- Bottom of a floor-standing steel box that houses a 20.5 kg transformer beside a foam cutter.
- Datum: the centre of the box in plan, with y along its length.
- Walls of 3 mm sheet stand on it and are welded to it. Their outside measures 260 x 600 mm.
- Below, two steel plates carry it, one under each end; the free length between them is 395 mm.
- The plate at the -y end also carries a post of the cutter, to which the box is welded. One of the post's two M10 floor anchors belongs at x -5, y -282 mm, under this floor. The plate at the other end has 12.5 mm anchor holes at x -35, y 147 and 283 mm.
- Transformer feet: four M8 screws at x ±75, y ±75 mm, put in from above. Nothing can be reached from below. The iron covers y ±95 mm.
- One M5 earth screw with a ring tag is needed inside, clear of the transformer.
- Indoors, dusty.
- 60 a year.

The screws can be reached only from above, so the floor itself has to hold the threads. That sets its thickness: 8 mm of S235 gives an M8 screw just over six turns. Thin sheet would need weld nuts underneath, where the supporting plates leave little height.

Strength is no issue. 200 N in the middle of a 395 mm span makes 20 N m, and a section 260 x 8 mm sees about 7 MPa.

The blank is a plain 260 x 600 mm rectangle, flush with the outside of the walls, so the wall edges locate it for welding. The laser cuts the outline and six holes: four at ±75 mm for M8, one for M5 at y = -160 mm, and one of 13 mm for a floor anchor. The earth screw then sits 65 mm from the iron, with room for the tag and a spanner. The holes for M8 and M5 are tapped afterwards, and the floor is painted with the welded box. Before painting, the threads are plugged and a spot 25 mm across round the M5 hole is masked, so that the earth tag lies on bare steel.

The floor covers the place of the post's second anchor, and without another the post would be left with one. A hole right above it would lie only 15 mm from the wall, too close for a hammer drill. The 13 mm hole is therefore at x = -35, y = 147 mm, over an anchor hole in the other plate and 52 mm from the iron. There an M10 anchor goes down through the floor and the plate below, before the transformer is put in, and holds box and post together.

The model, in FreeCAD:

```python
"""End box floor."""

import FreeCAD as App
import Part
from FreeCAD import Vector

SIDES = (-1, 1)
END_BOX = (260, 600, 590)
BOX_FLOOR = 8
END_BOX_EARTH = (0, -160)
FLOOR_ANCHOR = (-35, 147)  # M10, through the plate below; stands in for the post's anchor that the floor covers
SMALL_CORE = (190, 100, 180)


def holes(d, depth, spots):
    """Holes that reach depth each way from their spots."""
    return [Part.makeCylinder(d / 2, 2 * depth, Vector(x, y, -depth)) for x, y in spots]


def grid(a, b):
    return [(i * a / 2, j * b / 2) for i in SIDES for j in SIDES]


def core_feet(core):
    return grid(core[0] - 40, core[1] + 50)


floor = Part.makeBox(END_BOX[0], END_BOX[1], BOX_FLOOR, Vector(-END_BOX[0] / 2, -END_BOX[1] / 2, -BOX_FLOOR))
floor = floor.cut(
    holes(8, BOX_FLOOR, [(y, x) for x, y in core_feet(SMALL_CORE)])
    + holes(5, BOX_FLOOR, [END_BOX_EARTH])
    + holes(13, BOX_FLOOR, [FLOOR_ANCHOR])
)

result = floor
Part.show(result)
```
